Please design the upper of a toy robot's foot; left and right are the same, 400,000 a year. Datum: the floor under the ankle, y toward the heel.

It closes over a sole plate that lies 1.5 to 2.7 mm up. Four 2.3 mm tapping screws rise through the sole at x ±10.5, y −37 and 30; tips 13.8 up. At x −10.5 they leave sole bosses 5.3 up, at x +10.5 gearcase tabs 8.8 up.

Two 2 mm roller pins, 12 mm long, lie across in open-topped slots at y −37, 4 up, and y 30, 4.3 up. The shoe must hold them down; either may push up with 34 N.

Inside stand a motor and gearcase, up to 30.2 high near the ankle, and a 26 mm wheel at y 14. From a pin at y −11, 22 up, a link 4.1 mm thick fore and aft rises into the shin and leans with it. The motor's two leads come down out of the shin.

The shin turns ±10° on an axis 22 up. Its side walls hang 24.3 either side of the middle, down to about 5 above the floor; its front and back inner faces are about 25 from the ankle. No gap should open there.

The shin swings across the top of the shoe, so the part facing it is a piece of a sphere, 21.8 mm in radius, centred on the ankle. However the leg leans, the gap stays the same. The shoe is cut open under the shin, down to 10 mm above the floor, which lets the ankle, the link, the gearcase top and the leads through.

It is moulded in black ABS, pulled straight up. The upper edges of the opening lean by about 4°, because cavity and core shut on each other there. The wall is 1.4 mm, and the sides stay 23.5 mm from the middle above the low welt, inside the shin's walls.

Four 4.8 mm bosses hang down to the screws. They end at 5.3 mm on one side and 8.8 mm on the other, so that the second pair clamps the gearcase tabs. Ribs beside each roller end 0.05 mm above its pin and carry its push. Cross ribs tie them to the bosses.

The part in build123d (millimetres):

```python
"""Shoe."""

import functools
import math
from bisect import bisect
from itertools import accumulate
from build123d import *

ANKLE_Z = 22
DRAFT = 0.7
PILOT = 1.85
BOSS = 4.8
PILOT_DEEP = 7.5
SOLE_Z = 1.5
SHOE = [(-48, -23.1, 23.1, 25.5, 0, 3.1), (-14, -23.4, 23.4, 26, 0, 3.5), (0, -23.5, 23.5, 26, 0, 3.6), (39, -23.3, 23.3, 26, 0, 3.7)]
TOE_END, HEEL_END = (25, 2, 2.2), (20, 2.8, 2.6)
WELT = (0.4, 4.2)  # how far it stands out, and its top
COWL_R, COWL_TOP, SHOE_WALL = 21.8, 34, 1.4
SADDLE = [(-7.5, 10), (7.5, 10), (15.5, 23), (17.5, 50), (-17.5, 50), (-15.5, 23)]  # the shoe is open under the shin; the upper edges lean for the shut-off
ROLLER_W = 6
ROLLERS = [(-37, 4), (30, 4.3)]
FOOT_SCREW_X = 10.5
CASE_TAB = (5.3, 8.8)
PILOTS_TOP = 18
SIDE_ON = Plane.YZ


def slope(degrees):
    return math.tan(math.radians(degrees))


def spread(outline, by):
    """A counter-clockwise outline, moved outward."""
    moved = []
    for before, here, after in zip(outline[-1:] + outline[:-1], outline, outline[1:] + outline[:1]):
        a, b = (Vector(here) - Vector(before)).normalized(), (Vector(after) - Vector(here)).normalized()
        out = Vector(a.Y + b.Y, -a.X - b.X) / max(1 + a.dot(b), 0.5)
        moved.append((here[0] + by * out.X, here[1] + by * out.Y))
    return moved


def prism(plane, outline, start, end, draft=DRAFT, smooth=False, corner=0):
    """The outline, true at start, drawn along the plane's normal to end and narrowing by the draft."""
    wires = []
    for level, points in ((start, outline), (end, spread(outline, -abs(end - start) * slope(draft)))):
        points = [plane.from_local_coords((u, v, level)) for u, v in points]
        if smooth:
            steps = [0, *accumulate(math.dist(a, b) for a, b in zip(outline, outline[1:] + outline[:1]))]
            wires.append(Wire([Edge.make_spline(points, periodic=True, parameters=steps)]))
        else:
            face = Face(Wire.make_polygon(points))
            wires.append((face.fillet_2d(corner, face.vertices()) if corner else face).outer_wire())
    return Solid.make_loft(wires, ruled=True)


def block(plane, u0, u1, v0, v1, start, end, draft=DRAFT, corner=0):
    (u0, u1), (v0, v1) = sorted((u0, u1)), sorted((v0, v1))
    return prism(plane, [(u0, v0), (u1, v0), (u1, v1), (u0, v1)], start, end, draft, corner=corner)


def pins(plane, spots, start, end, d, draft=DRAFT):
    """Round pins along the plane's normal, d across at their end and thicker toward their start."""
    long, way = abs(end - start), plane.z_dir * math.copysign(1, end - start)
    bases = [Plane(plane.from_local_coords((u, v, start)), x_dir=plane.x_dir + plane.y_dir * 0.3, z_dir=way) for u, v in spots]
    return [Solid.make_cone(d / 2 + long * slope(draft), d / 2, long, base) if draft else Solid.make_cylinder(d / 2, long, base) for base in bases]


def half_space(plane, side, level=0):
    return Solid.make_box(400, 400, 200, Plane(plane.from_local_coords((-200, -200, level - 200 * (side < 0))), x_dir=plane.x_dir, z_dir=plane.z_dir))


def common(first, *others):
    """What the shapes share."""
    with BuildPart() as shared:
        add(first)
        for other in others:
            add(other, mode=Mode.INTERSECT)
    return shared.part


def section(x, y0, y1, high, full):
    """Half an outline across X, from y1 over its crest to y0, leaning in for draft and running on past the parting. full: 2 an ellipse, 6 nearly square."""
    middle, half, count = (y0 + y1) / 2, (y1 - y0) / 2, 12
    lean = min(slope(2) * abs(high), 0.3 * half)
    turns = [k * math.pi / 400 for k in range(401)]
    rise = [abs(math.sin(t)) ** (2 / full) if 0 < k < 400 else 0 for k, t in enumerate(turns)]
    fine = [Vector(x, middle + (half - lean * r) * math.copysign(abs(math.cos(t)) ** (2 / full), math.cos(t)), high * r) for t, r in zip(turns, rise)]
    run = [0, *accumulate((b - a).length for a, b in zip(fine, fine[1:]))]
    step, points, ways = run[-1] / count, [], []
    for k in range(count + 1):
        i = min(bisect(run, k * step) - 1, 399)
        ways.append((fine[i + 1] - fine[i]).normalized() * step)
        points.append(fine[i] + ways[-1] * (k - run[i] / step))
    points, ways = [points[0] - ways[0], *points, points[-1] + ways[-1]], [ways[0], *ways, ways[-1]]
    return Wire([Edge.make_spline(points, ways, parameters=list(range(count + 3)), scale=False), Edge.make_line(points[-1], points[0])])


def rounded(row, depth, across, upward):
    """Rows that close an end over depth; across and upward say how full it is, as for a section."""
    x, y0, y1, high, full = row
    middle, rows = (y0 + y1) / 2, []
    for size in (0.1, 0.2, 0.3, 0.4, 0.5, 0.6, 0.7, 0.8, 0.87, 0.93, 0.97, 0.99, 1):
        left = (1 - size ** min(across, upward)) ** (1 / min(across, upward))
        wide, tall = ((1 - left**power) ** (1 / power) for power in (across, upward))
        rows.append((x + depth * (1 - left), middle + (y0 - middle) * wide, middle + (y1 - middle) * wide, high * tall, full))
    return rows


def even(rows, count=22):
    """Rows at even steps, on curves that pass through the given ones and never overshoot them."""
    steps = [math.hypot(b[0] - a[0], max(abs(v - u) for u, v in zip(a[1:4], b[1:4]))) for a, b in zip(rows, rows[1:])]
    rates = [[(v - u) / h for u, v in zip(a, b)] for a, b, h in zip(rows, rows[1:], steps)]
    slopes = [rates[0], *([2 * p * q / (p + q) if p * q > 0 else 0 for p, q in zip(a, b)] for a, b in zip(rates, rates[1:])), rates[-1]]
    out = []
    for i in range(count):
        s, k = i * sum(steps) / (count - 1), 0
        while k < len(steps) - 1 and s > steps[k]:
            s, k = s - steps[k], k + 1
        t, h = s / steps[k], steps[k]
        out.append([(1 + 2 * t) * (1 - t) ** 2 * a + t * (1 - t) ** 2 * h * p + t * t * (3 - 2 * t) * b + t * t * (t - 1) * h * q for a, b, p, q in zip(rows[k], rows[k + 1], slopes[k], slopes[k + 1])])
    return out


def body(rows, plane, along, side, inset=0, start=None, end=None):
    """One half of a smooth solid, lofted through rows along the plane's "u" or "v" and set in from its skin by inset.
    start, end: (depth, fullness across, fullness upward) rounds that end; None leaves it square."""
    rows = [(r[0], r[1], r[2], r[3] if side > 0 else r[4], r[5]) for r in rows]
    near = [(rows[max(k - 1, 0)], rows[min(k + 1, len(rows) - 1)]) for k in range(len(rows))]
    rows = [(r[0], *(r[i] + way * inset * math.hypot(1, (b[i] - a[i]) / (b[0] - a[0])) for i, way in ((1, 1), (2, -1), (3, -1))), r[4]) for r, (a, b) in zip(rows, near)]
    for way, how in ((1, start), (-1, end)):
        first, *rest = rows[::way]
        first = (first[0] + way * inset * (1 if how else -0.5), *first[1:])
        rows = ((rounded(first, way * max(how[0] - inset, 1), *how[1:]) if how else [first]) + rest)[::way]
    frame = plane if along == "u" else Plane(plane.origin, x_dir=plane.y_dir, z_dir=-plane.z_dir)
    way = side if along == "u" else -side
    skin = Solid.make_loft([frame * section(x, y0, y1, way * high, full) for x, y0, y1, high, full in even(rows)])
    return common(skin, half_space(plane, side))


def less(first, *others):
    """The first shape without the others."""
    with BuildPart() as rest:
        add(first)
        for other in others:
            add(other, mode=Mode.SUBTRACT)
    return rest.part


def pilots(plane, spots, start, deep=PILOT_DEEP):
    return pins(plane, spots, start - math.copysign(0.5, deep), start + deep, PILOT - 2 * abs(deep) * slope(0.6), 0.6)


@functools.cache
def shoe_form(inset=0):
    r = COWL_R - inset
    with BuildPart() as form:
        with BuildSketch(Plane.XZ):  # the cowl is round about the ankle, so that the gap under the shin stays shut
            with BuildLine():
                Polyline((0, ANKLE_Z + r), (0, SOLE_Z), (r + 0.4, SOLE_Z), (r, ANKLE_Z))
                RadiusArc((r, ANKLE_Z), (0, ANKLE_Z + r), -r)
            make_face()
        revolve(axis=Axis.Z)
        add(body(SHOE, Plane.XY.offset(SOLE_Z), "v", 1, inset, start=TOE_END, end=HEEL_END))
    return form.part


FOOT_SCREWS = [(way * FOOT_SCREW_X, y) for y, _ in ROLLERS for way in (1, -1)]
CHEEK = (ROLLER_W / 2 + 0.3, 7.1, 1.05)  # a roller's bearings: from, to, and their top over its axis

noses = [(spot, CASE_TAB[spot[0] > 0]) for spot in FOOT_SCREWS]  # on one side the gear plate's tabs lie under the bosses
inside = [pins(Plane.XY, [spot], 30, z, BOSS)[0] for spot, z in noses]
for y, z in ROLLERS:  # ribs that bear on the rollers' pins
    for way in (1, -1):
        inside += [block(Plane.XY, way * 3.8, way * 6.9, y - 1, y + 1, 30, z + CHEEK[2]), block(Plane.XY, way * 5, way * FOOT_SCREW_X, y - 0.9, y + 0.9, 30, CASE_TAB[1] + 0.4)]
with BuildPart() as shoe:
    add(shoe_form())
    add(common(shoe_form(-WELT[0]), half_space(Plane.XY, -1, WELT[1])))
    add(less(shoe_form(SHOE_WALL), inside), mode=Mode.SUBTRACT)
    add(prism(SIDE_ON, SADDLE, -30, 30, 0, corner=3), mode=Mode.SUBTRACT)
    add(half_space(Plane.XY, 1, COWL_TOP), mode=Mode.SUBTRACT)
    add([pilots(Plane.XY, [spot], z, PILOTS_TOP - z)[0] for spot, z in noses], mode=Mode.SUBTRACT)

result = shoe.part
```
